The moving plate of a circuit-board test press, pulled down 75 mm by two cylinders; 80 a year.

Datum: the board's middle; x sideways, y to the rear, mm.

- Ball bushings at x ±195, y 50 and 330: body 28, flange 37 square on top, four M4 screws on a 38 circle.
- Pull-rod necks, 12 in diameter, at x ±195, y 150; they need 0.5 of sideways float.
- Stops meet the underside at x ±181, y 95 and 260.
- An exchangeable tool plate, 89.8 × 47.8 × 8 with corners of radius 9, sits underneath, centred on the datum, with M4 threads at x ±36.
- Air fittings pass through when closed: x ±(110 to 165), y −7 to 57, and x ±(165 to 190), y −7 to 21.
- Screws up to 13 across, with their keys, must pass at (±140, 300) and (±50, 64).
- Loads: 236 N pull in all, up to 283 N at 6 bar, 46 N up at the datum, 2 kg of tooling.
- Room: x ±235, y −45 to 360.

Everything here hangs on hole positions, so I rout the plate from 12 mm aluminium tooling plate, with the four bushing bores cut in one holding. It measures 450 × 383 mm, from y −28 to 355.

The bores are 28.2 mm, slightly loose: each bushing settles on its post before its screws are tightened. The necks get 13 mm holes for their float. Four 16 mm holes pass the screws and keys.

The air fittings decide the windows, which clear them by 4 to 7 mm and leave the plate weakest there. Between front edge and pull rods 102 mm of width remains. Counting only that, 46 × 390³ / (48 × 69,000 × 102 × 12³ / 12) = 0.06 mm of sag, harmless to a spring-loaded contact.

The tool plate lies in a pocket 90 × 48 mm and 8 mm deep, which locates it within 0.2 mm and leaves it flush. Countersunk screws from above hold it, so changing tools needs no key underneath. The plate is anodised.

CAD program (CadQuery, mm):

```python
"""Press plate; z = 0 is its underside, above the board's middle."""

import math

import cadquery as cq

PLATE, PLATE_R = 12, 4  # aluminium tooling plate, its corners
LEAD_IN = 0.5
CLEAR = {3: 3.4, 4: 4.5, 5: 5.5, 6: 6.6, 8: 9}  # ISO 273, medium
SUNK_HEAD = 2.24  # ISO 10642, times the thread
PRESS_W, PRESS_REAR = 450, 355
PRESS_FRONT = -28
GUIDE_X = 195
GUIDE_Y = (50, 330)
GUIDES = [(side * GUIDE_X, y) for y in GUIDE_Y for side in (-1, 1)]
BUSH_PCD = 38
BUSH_SEAT = 28.2  # each bushing finds its post before its screws are tightened
RAM_Y = 150  # 27 in front of the bare plate's centre of mass; the tooling draws that forward
RAMS = [(-GUIDE_X, RAM_Y), (GUIDE_X, RAM_Y)]
NECK_HOLE = 13
BASE_BOLTS = [(side * 140, y) for y in (-65, 300) for side in (-1, 1)]
DRIVER_HOLE = 16  # passes the screws below, and their keys; only the rear ones lie under this plate
FITTING_WINDOWS, WINDOW_CORNER = ((137, 24, 64, 76), (173, 7, 44, 42)), 8  # x, y, width, depth: they pass the air fittings
PROBE_PLATE_SCREWS = (100, 128)
PUSHER_PLATE, PUSHER_PLATE_T, PUSHER_PLATE_SCREWS = (90, 48), 8, 72  # the tool plate's pocket, its depth, and the span of the screws
SIDES = (-1, 1)


def corners(span):
    """The four corners of a rectangle about the origin."""
    return [(i * span[0] / 2, j * span[1] / 2) for j in SIDES for i in SIDES]


def pair(span):
    """Two points on x, about the origin."""
    return [(side * span / 2, 0) for side in SIDES]


def sunk_holes(body, points, d):
    return body.pushPoints(points).cskHole(CLEAR[d], SUNK_HEAD * d, 90)


def seats(body, points, d):
    """Bores that fit something, with their lead-in."""
    return body.pushPoints(points).cskHole(d, d + 2 * LEAD_IN, 90)


def rounded_block(width, depth, height, radius):
    return (
        cq.Workplane("XY")
        .box(width, depth, height, centered=(True, True, False))
        .edges("|Z")
        .fillet(radius)
    )


DRIVER_HOLES = BASE_BOLTS[2:] + corners(PROBE_PLATE_SCREWS)[2:]
BUSH_SCREWS = [
    (x + dx, y + dy)
    for x, y in GUIDES
    for dx, dy in corners((BUSH_PCD / math.sqrt(2), BUSH_PCD / math.sqrt(2)))
]

plate = rounded_block(PRESS_W, PRESS_REAR - PRESS_FRONT, PLATE, PLATE_R).translate(
    (0, (PRESS_FRONT + PRESS_REAR) / 2, 0)
)
for x, y, width, depth in FITTING_WINDOWS:
    window = rounded_block(width, depth, PLATE, WINDOW_CORNER)
    for side in SIDES:
        plate = plate.cut(window.translate((side * x, y, 0)))
plate = plate.cut(rounded_block(*PUSHER_PLATE, PUSHER_PLATE_T, WINDOW_CORNER))

plate = plate.faces(">Z").workplane(origin=(0, 0, PLATE))
plate = seats(plate, GUIDES, BUSH_SEAT)
plate = plate.pushPoints(BUSH_SCREWS).hole(4)
plate = plate.pushPoints(RAMS).hole(NECK_HOLE)
plate = sunk_holes(plate, pair(PUSHER_PLATE_SCREWS), 4)
plate = plate.pushPoints(DRIVER_HOLES).hole(DRIVER_HOLE)

result = plate
```
